Driven by a pressed-on gear at up to 19,000 rpm and 0.29 N·mm on 3.7 V, this shaft moves an acetal nut with 0.78 N either way in a servo made 100,000 times a year. Measure along the axis from the gear's inner face: the gear (bore 0.79 mm) reaches back 1.25 mm; a nylon wall with a 1.05 mm hole lies at 0.35 to 0.95 and may swell 0.25 towards the gear; the nut (1.0 mm thread, 0.3 lead, 0.8 core) works between 1.55 and 15.05; a steel washer with a 0.63 hole faces it at 15.65, before a 0.65 hole in the back wall from 15.75 to 16.55, and outside follow a 0.1 washer and a nylon collar 0.8 long with a 0.5 pilot hole. The shaft goes in from the gear end with the nut held at the back, its thread starting at 11.75, and must already be guided at both ends when it meets the nut.

The shaft goes in through the front hole and the nut in one direction, so from the front journal on the working diameters fall towards the tip. The front journal is 1.02 mm, just over the 1.0 thread; behind the thread a 0.77 mm land clears the nut's core and ends in a shoulder against the steel washer. The back journal and tip are 0.6 mm.

The tip runs to 19.95 mm, 4.7 beyond the thread's end. It is therefore in the back hole before the thread reaches the nut. Beyond the wall it carries a 0.15 mm pitch thread that forms its own in the collar.

The front journal is 1.0 mm long, so it still fills the wall when the nylon swells. The gear's seat is 0.8 mm with a knurl of 0.89 over its crests.

Phosphor bronze wire runs well in nylon and acetal. The journal is headed, thread and knurl are rolled, and only the running faces and ends are turned. Twisting stress at the thread's root, about 0.63 mm across, is 16 x 0.29 / (π x 0.63³) = 6 MPa.

The part in FreeCAD (millimetres):

```python
"""Leadscrew. Gear seat, front journal, rolled thread, thrust shoulder, back journal and tip. The gear's knurl is drawn over its crests."""

import FreeCAD as App
import Part
from FreeCAD import Vector

LEAD_IN = 0.1
GEAR_W = 1
HUB_L = 0.25
GUIDE_X = -0.4
GUIDE_L = 16.2
BACK_WALL = 0.9
GUIDE_FRONT, GUIDE_BACK = GUIDE_X - GUIDE_L / 2, GUIDE_X + GUIDE_L / 2
FRONT_BEARING = 1.05
THREAD_D = 1
THREAD_BLANK = 0.8
HUB_GAP = 0.35  # the nylon guide grows into it: by 0.25 in warm, damp air
SCREW_X = GUIDE_FRONT - HUB_GAP
SEAT_D, SEAT_L = THREAD_BLANK, GEAR_W + HUB_L
JOURNAL_D, JOURNAL_L = FRONT_BEARING - 0.03, 1
THREAD_START, THREAD_END = 1.45, 15.25
LAND_D = 0.77  # it passes the slider's thread and ends in the thrust shoulder
TIP_D, TIP_END = 0.6, 19.95
END_FLOAT = 0.04  # a quarter turn of the collar; the wall takes up 0.01 of it as it swells
KNURL = 0.09
KNURL_START, KNURL_END = 2 * LEAD_IN - SEAT_L, -LEAD_IN  # straight, under the gear
INNER_WASHER_X = GUIDE_BACK - BACK_WALL
LAND_END = INNER_WASHER_X - END_FLOAT / 2 - SCREW_X

points = [(0, -SEAT_L), (SEAT_D / 2 - LEAD_IN, -SEAT_L), (SEAT_D / 2, LEAD_IN - SEAT_L), (SEAT_D / 2, 0),
          (JOURNAL_D / 2, 0), (JOURNAL_D / 2, JOURNAL_L), (THREAD_BLANK / 2, JOURNAL_L + 2 * LEAD_IN), (THREAD_BLANK / 2, THREAD_START), (THREAD_D / 2, THREAD_START),
          (THREAD_D / 2, THREAD_END - 2 * LEAD_IN), (LAND_D / 2, THREAD_END), (LAND_D / 2, LAND_END), (TIP_D / 2, LAND_END),
          (TIP_D / 2, TIP_END - 2 * LEAD_IN), (TIP_D / 2 - LEAD_IN, TIP_END), (0, TIP_END)]
profile = Part.Face(Part.makePolygon([Vector(x, 0, z) for x, z in points + points[:1]]))
screw = profile.revolve(Vector(0, 0, 0), Vector(0, 0, 1), 360)
knurl = Part.makeCylinder((SEAT_D + KNURL) / 2, KNURL_END - KNURL_START, Vector(0, 0, KNURL_START))

result = screw.fuse(knurl).removeSplitter()
Part.show(result)
```
